- Driven pulley on the hollow input of a robot's forearm reducer.
- The belt is HTD 5M, 9 mm wide, 58 teeth, from a flanged 24-tooth pulley at 69.3 mm centres. The reducer must turn at two thirds of motor speed.
- Datum: the end face of the reducer's input. The input is 42 mm in diameter, with a 29 mm bore and six M3 threads on a 35.5 mm circle.
- The belt runs from 7.5 mm outside that face to 1.5 mm past it, over the input.
- A fixed-length wiring liner, 26.8 mm in diameter, passes through the middle and turns at a different speed.
- Peak torque 2.5 N m, about 3,000 rpm, dry.
- 400 a year.

Two thirds of the speed from 24 teeth gives 36 teeth, a rim of 56.2 mm. The belt overlaps the reducer's input, so the pulley has a recess 42 mm wide and 3 mm deep that slips over it and centres it. Between recess and tooth grooves 4.9 mm of metal remain.

The 29 mm bore continues that of the input and leaves 1.1 mm round the liner. Six M3 screws hold the pulley; their heads just clear the bore.

At 2.5 N m the belt pulls only about 90 N, so aluminium is enough and keeps the fast-turning inertia low. The body is turned, and the grooves are milled with the belt's own profile. Tumbling takes off the burrs that would cut the belt, and anodising hardens the flanks. The face is 11 mm wide for the 9 mm belt. It has no flanges, since the motor's pulley already guides the belt and this one must let it slide on.

The model, in build123d:

```python
"""Hollow pulley. The screw heads stand on z = 0, and z runs toward the reducer, whose input has its end face at z = 8."""

import math
from collections import namedtuple
from build123d import *

DRAFT, STOCK, LEAD = 1.5, 3, 0.5  # draft and machining stock of castings; lead-in of seats
Thread = namedtuple("Thread", "pitch drill clear head key spot")  # ISO 4762 screws, class 12.9, fitted with thread locker, and their holes
METRIC = {3: Thread(0.5, 2.5, 3.4, 5.5, 2.5, 6.5), 4: Thread(0.7, 3.3, 4.5, 7, 3, 8), 5: Thread(0.8, 4.2, 5.5, 8.5, 4, 10), 6: Thread(1, 5, 6.6, 10, 5, 11),
          8: Thread(1.25, 6.8, 9, 13, 6, 15), 10: Thread(1.5, 8.5, 11, 16, 8, 18), 16: Thread(2, 14, 18, 24, 14, 32)}
Reducer = namedtuple("Reducer", "od flange pcd n m body pilot depth out_z out_d out_pcd out_n out_m shaft bore ratio")
R4 = Reducer(115, 9, 102, 12, 4, 90, 90, 27.5, 21, 76, 57, 12, 4, 35, 29, 50)  # hollow strain wave, size 25
SPIGOT = 3  # the reducer's input enters the pulley so far
R4_INPUT_D = 42
R4_INPUT_PCD = 35.5
Belt = namedtuple("Belt", "teeth driven driver centres")
BELT4 = Belt(58, 36, 24, 69.3)
BELT_PITCH = 5
BELT_LAND = 0.57
GROOVE_DEPTH, GROOVE_R, GROOVE_FLANK, GROOVE_TIP = 2.16, 1.56, 7, 0.48  # HTD 5M: depth, floor radius, flank angle and tip radius
PULLEY_FACE = 11
SIDES = {"+X": Vector(1, 0, 0), "-X": Vector(-1, 0, 0), "+Y": Vector(0, 1, 0), "-Y": Vector(0, -1, 0), "+Z": Vector(0, 0, 1), "-Z": Vector(0, 0, -1)}
Flat = namedtuple("Flat", "name side level at size stock", defaults=[STOCK])  # an open face
Pocket = namedtuple("Pocket", "name side level at size r depth band turn", defaults=[0, 0])  # band: the stock round a cored window; turn: degrees about its middle
Seat = namedtuple("Seat", "name side level at d depth cored fit", defaults=[0, False])  # a bore; a fit has a lead-in
Holes = namedtuple("Holes", "name side level places d depth kind pitch", defaults=["drill", 0])  # drill, spot, ream or tap
BackFace = namedtuple("BackFace", "name side level at inner outer width")  # the far face of a flange, or of a bore if inner is 0
Slanted = namedtuple("Slanted", "frame holes")  # holes in a face that is square to no axis


def point(side, level, at=(0, 0)):
    u, v = at
    return Vector({"X": (level, u, v), "Y": (u, level, v), "Z": (u, v, level)}[side[1]])


def on(side, level, at=(0, 0)):
    """The place on a face, with z pointing out of it."""
    return Plane(point(side, level, at), x_dir=(0, 1, 0) if side[1] == "X" else (1, 0, 0), z_dir=SIDES[side]).location


def polar(r, angle, at=(0, 0)):
    return at[0] + r * math.cos(math.radians(angle)), at[1] + r * math.sin(math.radians(angle))


def beside(r, angle, offset, at=(0, 0)):
    """The place r along a radius and offset across it, anticlockwise."""
    return polar(offset, angle + 90, polar(r, angle, at))


def ring(pcd, n, at=(0, 0), start=None):
    """A bolt circle; an even one straddles its first axis."""
    start = (0 if n % 2 else 180 / n) if start is None else start
    return [polar(pcd / 2, start + 360 * k / n, at) for k in range(n)]


def corners(size, at=(0, 0)):
    return [(at[0] + a * size[0] / 2, at[1] + b * size[1] / 2) for a, b in ((-1, -1), (1, -1), (1, 1), (-1, 1))]


def tap_drill(holes):
    coarse = METRIC.get(holes.d)
    return coarse.drill if coarse and coarse.pitch == holes.pitch else holes.d - holes.pitch


def ream_drill(holes):
    return round(holes.d - 0.2, 1)


def outline(points):
    """A face through (u, v), or (u, v, corner radius)."""
    with BuildSketch() as sketch:
        flat = [p[:2] for p in points]
        turning = sum(a[0] * b[1] - a[1] * b[0] for a, b in zip(flat, flat[1:] + flat[:1]))
        Polygon(*(flat if turning > 0 else flat[::-1]), align=None)
        for u, v, r in (p for p in points if len(p) == 3):
            fillet(sketch.vertices().sort_by_distance((u, v, 0))[0], r)
    return sketch.sketch


def rounded(size, r, at=(0, 0)):
    if 2 * r == size[1]:
        with BuildSketch() as slot, Locations(at):
            SlotOverall(*size)
        return slot.sketch
    return outline([(*p, r) for p in corners(size, at)])


def turned(profile):
    """A body of revolution about z through (diameter, z), or (diameter, z, corner radius)."""
    with BuildPart() as body:
        revolve(Plane.XZ * outline([(p[0] / 2, *p[1:]) for p in profile]), Axis.Z)
    return body.part


def drawn(face, axis, start, end, draft=DRAFT, edge=0):
    """An outline drawn along an axis with draft, its far edge rounded."""
    plane = {"X": Plane.YZ.offset(start), "Y": Plane.XZ.offset(-start), "Z": Plane.XY.offset(start)}[axis]
    way = SIDES[("+" if end > start else "-") + axis]
    with BuildPart() as body:
        extrude(plane * face, abs(end - start), dir=way)
        if draft:
            add(body.solid().draft(body.faces().sort_by(Axis((0, 0, 0), way))[1:-1], Plane(plane.origin, z_dir=way), draft), mode=Mode.REPLACE)
        if edge:
            fillet(body.faces().sort_by(Axis((0, 0, 0), way))[-1].edges(), edge)
    return body.part


def cutter(cut):
    """What one machined feature takes away."""
    if isinstance(cut, (Flat, Pocket)):
        out = 1 if cut.side[0] == "+" else -1
        if isinstance(cut, Flat):
            return [drawn(outline(corners(cut.size, cut.at)), cut.side[1], cut.level, cut.level + out * (cut.stock + 1), 0)]
        return [drawn(Pos(*cut.at) * Rot(0, 0, cut.turn) * rounded(cut.size, cut.r), cut.side[1], cut.level, cut.level - out * cut.depth, 0)]
    if isinstance(cut, Slanted):
        return [cut.frame * hole for hole in cutter(cut.holes)]
    if isinstance(cut, BackFace):
        return [on(cut.side, cut.level, cut.at) * turned([(cut.inner, 0), (cut.outer, 0), (cut.outer, -cut.width), (cut.inner, -cut.width)])]
    if isinstance(cut, Seat):
        mouth = [(cut.d + 2 * LEAD, 0), (cut.d, -LEAD)] if cut.fit else [(cut.d, 0)]
        return [on(cut.side, cut.level, cut.at) * turned([(0, 0), *mouth, (cut.d, -cut.depth), (0, -cut.depth)])]
    floor = [(0, -cut.depth)]
    if cut.kind in ("tap", "ream"):
        pilot, deep = (tap_drill(cut), cut.depth + 2 * cut.pitch) if cut.kind == "tap" else (ream_drill(cut), cut.depth + 1)
        floor = [(pilot, -cut.depth), (pilot, -deep), (0, -deep - pilot / 2 * math.tan(math.radians(20)))]
    hole = turned([(0, 0), (cut.d, 0), (cut.d, -cut.depth), *floor])
    return [on(cut.side, cut.level, at) * hole for at in cut.places]


def machine(cuts):
    """Takes the features from the part that is being built, one after another."""
    for cut in cuts:
        add(cutter(cut), mode=Mode.SUBTRACT)


Round = namedtuple("Round", "outside inside")


def contour(steps, inside=False):
    """The profile along the steps, with every standing edge chamfered. A fourth number ends a step on another diameter."""
    out, sign = [], -1 if inside else 1
    for k, (d, z0, z1, *cone) in enumerate(steps):
        before = out[-1][0] if out else -sign * math.inf
        after = steps[k + 1][0] if k + 1 < len(steps) else -sign * math.inf
        if cone or not d:
            out += [(d, z0), (cone[0] if cone else d, z1)]
            continue
        edge = d - sign * 2 * LEAD
        out += [(edge, z0), (d, z0 + LEAD)] if sign * (d - before) > 1 else [(d, z0)]
        out += [(d, z1 - LEAD), (edge, z1)] if sign * (d - after) > 1 else [(d, z1)]
    return [p for k, p in enumerate(out) if not k or p != out[k - 1]]


def blank(shape):
    inside = shape.inside or [(0, shape.outside[0][1], shape.outside[-1][2])]
    profile = contour(shape.outside) + contour(inside, True)[::-1]
    return turned(profile)


def pulley_d(teeth):
    return round(teeth * BELT_PITCH / math.pi - 2 * BELT_LAND, 2)


def groove_side(teeth, offset=0):
    """One side of a groove that lies on x, or of a path offset from it: the middle of the floor, both ends of the flank, and where the tip radius meets the rim."""
    rim, (cos, sin) = pulley_d(teeth) / 2, polar(1, GROOVE_FLANK)
    floor, across = (rim - GROOVE_DEPTH + GROOVE_R, 0), GROOVE_R + GROOVE_TIP
    flank = math.sqrt((rim - GROOVE_TIP) ** 2 - (across - floor[0] * sin) ** 2) - floor[0] * cos
    x, y = beside(flank, GROOVE_FLANK, across, floor)
    return [polar(GROOVE_R - offset, 180, floor), *(beside(s, GROOVE_FLANK, GROOVE_R - offset, floor) for s in (0, flank)), polar(rim + offset, math.degrees(math.atan2(y, x)))]


def grooves(teeth):
    bottom, root, top, lip = groove_side(teeth)
    with BuildSketch() as groove:
        with BuildLine():
            flank = Line(root, top)
            TangentArc(top, lip, tangent=flank % 1)
            Polyline(lip, (lip[0] + 1, lip[1]), (lip[0] + 1, 0))
            mirror(about=Plane.XZ)
            ThreePointArc(root, bottom, (root[0], -root[1]))
        make_face()
    with BuildSketch() as sketch, PolarLocations(0, teeth, 180 / teeth):
        add(groove.sketch)
    return sketch.sketch


HOLLOW_PULLEY = Round([(pulley_d(BELT4.driven), 0, PULLEY_FACE)], [(R4.bore, 0, PULLEY_FACE - SPIGOT), (R4_INPUT_D, PULLEY_FACE - SPIGOT, PULLEY_FACE)])
HOLLOW_PULLEY_CUTS = [Holes("Screw holes", "-Z", 0, ring(R4_INPUT_PCD, 6), METRIC[3].clear, PULLEY_FACE - SPIGOT + 0.5)]

with BuildPart() as pulley:
    add(blank(HOLLOW_PULLEY))
    extrude(grooves(BELT4.driven), PULLEY_FACE, mode=Mode.SUBTRACT)
    machine(HOLLOW_PULLEY_CUTS)

result = pulley.part
```
